- Stiffens the back of an 800 mm wide plastering trowel, whose face is 2 mm stainless sheet.
- It runs between two upright ribs, 717 mm apart inside, and is joined to both and to the back of the face.
- Three are used in each trowel, so 900 a year.
- A vibrator is mounted at mid-width across two of them. It shakes with 400 N at 50 Hz, and weighs 2.3 kg with its seat.
- The face must not bow by more than 0.5 mm, or the bow shows in the plaster.
- Its ends are closed by the ribs when welded.
- Mortar and water reach it every day.

Bow, not strength, sets the section. The vibrator's 400 N is shared by two tubes. With 200 N in the middle of 717 mm and the ends taken as free to turn, a 30 × 30 × 2 mm square tube bends 0.26 mm under a steady load. Carrying half of the vibrator and its seat, the tube has a frequency of its own of about 105 Hz, so shaking at 50 Hz enlarges the bow 1.3 times, to 0.34 mm, about two thirds of what is allowed. The stress grows likewise from 19 to about 25 MPa, low enough for millions of reversals in S235.

Square tube also gives a flat side to lie against the face and another for the vibrator's seat. An open angle would twist under the shaking.

It is sawn square to 717 mm and fits between the ribs. Since they close both ends, a 4 mm vent in one wall, 200 mm from the middle, lets hot air out during welding. The tube is painted after welding, with the rest of the trowel's frame. The paint doesn't reach the bore, and an open vent or a gap at the ribs would let water and mortar into it every day. So the ends are welded to the ribs all round, with the bead dressed flush where the face lies, and the vent is filled with polyurethane sealant once the paint is dry. The vent faces down in the trowel, so that water doesn't stand on the sealant.

The part in CadQuery (millimetres):

```python
"""Trowel tube. Z runs along it from its middle, and Y is up as it sits in the trowel, so the vent faces down."""

import cadquery as cq

TUBE_WALL = 2
BACK_TUBE = 30
CRANK_X = 352.5
ARM_T = 5
RIB_X = CRANK_X + ARM_T + 1


def box_section(width, height, wall, length):
    outer = cq.Workplane("XY").box(width, height, length).edges("|Z").fillet(1.5 * wall)
    inner = cq.Workplane("XY").box(width - 2 * wall, height - 2 * wall, length).edges("|Z").fillet(0.5 * wall)
    return outer.cut(inner)


tube = box_section(BACK_TUBE, BACK_TUBE, TUBE_WALL, 2 * RIB_X)
vent = cq.Workplane("XZ", origin=(0, 0, 200)).circle(4 / 2).extrude(BACK_TUBE)
tube = tube.cut(vent)  # vent, filled with sealant after painting

result = tube
```
